Running free on a fixed 0.8 mm pin at about 18,000 rpm, this compound gear takes the drive from an 11-tooth motor pinion (module 0.15, shift +0.4, 3.0 mm away) at 29:11 and passes it to a 32-tooth wheel (module 0.2, shift −0.35, 4.2 mm away, its teeth thinned by 0.03 mm for backlash) at 32:10. Heights from the pad it runs on: the motor pinion spans −0.4 to 0.8 mm, the driven wheel 0.9 to 1.5, and the next gear on the same pin starts at 2.0. At stall it sees 0.55 N at the motor's mesh and 1.2 N at the other, both ways and greased; 200,000 a year, and mass counts.

The forces are low enough for plastic. The wheel's teeth, with their negative shift and the backlash taken off, are only 0.20 mm thick at the root. Near the tip two pairs share the load, so one tooth bears the 0.55 N alone at most 0.23 mm above its root: 6 × 0.55 × 0.23 / (0.6 × 0.20²) gives some 32 MPa. With a form factor of about 0.3, 1.2 N on 0.6 mm of the pinion's module 0.2 tooth gives some 33 MPa. Moist PA6 yields at about 40 MPa, so it does, with little to spare at stall, at a fraction of steel's mass. Wheel and pinion are one moulding.

The wheel stops at 0.6 mm, which leaves 0.3 mm under the neighbouring wheel. The pinion runs on to 1.8, and a plain 1.6 mm collar brings the total to 1.9, so the gear above rubs on a smooth ring and not on tooth ends.

The bore stays as moulded, 0.86 ± 0.04 mm, so that it still turns freely on the pin at its smallest. All the backlash, 0.03 mm, comes off the wheel's teeth, which leaves the small pinion its full thickness.

The model, in CadQuery:

```python
"""First gear."""

import math
import cadquery as cq

LEAD_IN = 0.15
FIRST_WHEEL = (0.15, 29, -0.4)
PINION = (0.2, 10, 0.35)
PRESSURE_ANGLE = 20
BACKLASH = 0.03
FIRST_BORE_D = 0.86
FIRST_WHEEL_W, FIRST_GEAR_L = 0.6, 1.9
THRUST_D, THRUST_H = 1.6, 0.1  # a plain collar on each pinion, so that nothing runs on the ends of its teeth


def tip_d(gear):
    module, teeth, shift = gear
    return module * (teeth + 2 + 2 * shift)


def root_d(gear):
    module, teeth, shift = gear
    return module * (teeth - 2.5 + 2 * shift)


def polar(radius, degrees):
    return radius * math.cos(math.radians(degrees)), radius * math.sin(math.radians(degrees))


def teeth_plan(gear, backlash=0):
    """An involute spur gear's outline, with a tooth on +X."""
    module, teeth, shift = gear
    alpha = math.radians(PRESSURE_ANGLE)
    base_r, root_r, tip_r = module * teeth / 2 * math.cos(alpha), root_d(gear) / 2, tip_d(gear) / 2
    on_pitch = (math.pi / 2 + 2 * shift * math.tan(alpha) - backlash / module) / teeth

    def half(radius):
        roll = math.acos(min(base_r / radius, 1))
        return math.degrees(on_pitch + math.tan(alpha) - alpha - math.tan(roll) + roll)

    middle_r, pitch = (root_r + tip_r) / 2, 360 / teeth
    plan = cq.Workplane("XY").moveTo(*polar(root_r, -half(root_r)))
    for k in range(teeth):
        middle = k * pitch
        plan = (
            plan.threePointArc(polar(middle_r, middle - half(middle_r)), polar(tip_r, middle - half(tip_r)))
            .threePointArc(polar(tip_r, middle), polar(tip_r, middle + half(tip_r)))
            .threePointArc(polar(middle_r, middle + half(middle_r)), polar(root_r, middle + half(root_r)))
            .threePointArc(polar(root_r, middle + pitch / 2), polar(root_r, middle + pitch - half(root_r)))
        )
    return plan.close()


wheel = (
    teeth_plan(FIRST_WHEEL, BACKLASH)
    .extrude(FIRST_WHEEL_W)
    .rotate((0, 0, 0), (0, 0, 1), 180 + 180 / FIRST_WHEEL[1])
)
pinion = teeth_plan(PINION).extrude(FIRST_GEAR_L - THRUST_H)
collar = cq.Workplane("XY").circle(THRUST_D / 2).extrude(FIRST_GEAR_L)
bore = cq.Workplane("XY").circle(FIRST_BORE_D / 2).extrude(FIRST_GEAR_L)

# a lead-in at the mouth of the bore
funnel = cq.Workplane(
    obj=cq.Solid.makeCone(FIRST_BORE_D / 2 + LEAD_IN, FIRST_BORE_D / 2 - LEAD_IN, 2 * LEAD_IN)
)

result = wheel.union(pinion).union(collar).cut(bore).cut(funnel)
```
